Small hand-turned air valve, 150,000 a year. The plug turns inside a rigid housing, and this part between them must seal it and hold it wherever the wearer leaves it.

Heights are from the airway's centre line; the plug stands upright.

- Housing bore: 5.8 mm across at the airway, opening upward by 0.6° a side. Its floor is 4 mm down. Two slots, 6.8 mm over all and 1.2 mm wide, run from 2.7 mm down to the top, square to the airway.
- Plug stem: 4.4 mm at the airway, same taper. A collar on it, 5.6 mm across, has its underside 4.35 mm up.
- Airway: 2 mm, straight through housing and plug.

Air is at 90 kPa, or at 35 kPa suction. The plug turns 90° and back, several times a day. The part must neither turn with the plug nor ride up.

Sealing and friction both come from squeezing a soft wall, so this is a silicone sleeve. Its bore is 4 mm and the stem 4.4 mm. The 0.9 mm wall is pressed to 0.7 mm, about 22%, all round both ports.

The sleeve is 5.4 mm long, which leaves 1.7 mm of sealing face below the 2 mm airway and 1.4 mm above it. A longer one would add friction and no seal. The outside follows the housing's taper, and a small lead-in at the top of the bore lets the stem enter without rolling the edge.

Two keys fill the housing's slots and stop it from turning. They stand on the slots' lower ends and reach up to 4.3 mm, just under the plug's collar, so the sleeve is trapped in height as well.

It is moulded, with the parting at the top so that no flash line crosses a seal.

The model, in CadQuery:

```python
"""Valve liner. Seals round both ports, and holds the plug where it is set by friction. Its keys reach up to the plug's collar."""

import math
import cadquery as cq

AIRWAY = 2
VALVE_D = 8.6
VALVE_ABOVE = 5.5
VALVE_BORE = 5.8
PLUG_TAPER = 0.6
LINER_BORE, LINER_L, LINER_KEY = 4, 5.4, (6.8, 1.2)
PLUG_COLLAR = 1.2
LINER_TOP = VALVE_ABOVE - PLUG_COLLAR


def turned(points):
    """A round body about z, from its (radius, z) outline."""
    return cq.Workplane("XZ").polyline(points).close().revolve(360, (0, 0), (0, 1))


def tapered(d, low, high):
    """The outline's two points on a valve cone that is d across at the airway."""
    return [(d / 2 + z * math.tan(math.radians(PLUG_TAPER)), z) for z in (low, high)]


def liner_bore():
    wall = tapered(LINER_BORE, -LINER_L / 2, LINER_L / 2 - 0.3)
    return turned([(0, -LINER_L / 2), *wall, *[(wall[1][0] + 0.3, z) for z in (LINER_L / 2, LINER_TOP)], (0, LINER_TOP)])


key_height = LINER_L / 2 + LINER_TOP
key_flare = 2 * key_height * math.tan(math.radians(PLUG_TAPER))
keys = (
    cq.Workplane("XY", origin=(0, 0, -LINER_L / 2))
    .rect(*LINER_KEY)
    .workplane(offset=key_height)
    .rect(*[side + key_flare for side in LINER_KEY])
    .loft()
)
ports = cq.Workplane("XZ").circle(AIRWAY / 2).extrude(VALVE_D / 2, both=True)

result = (
    turned([(0, -LINER_L / 2), *tapered(VALVE_BORE, -LINER_L / 2, LINER_L / 2), (0, LINER_L / 2)])
    .union(keys)
    .cut(liner_bore())
    .cut(ports)
)
```
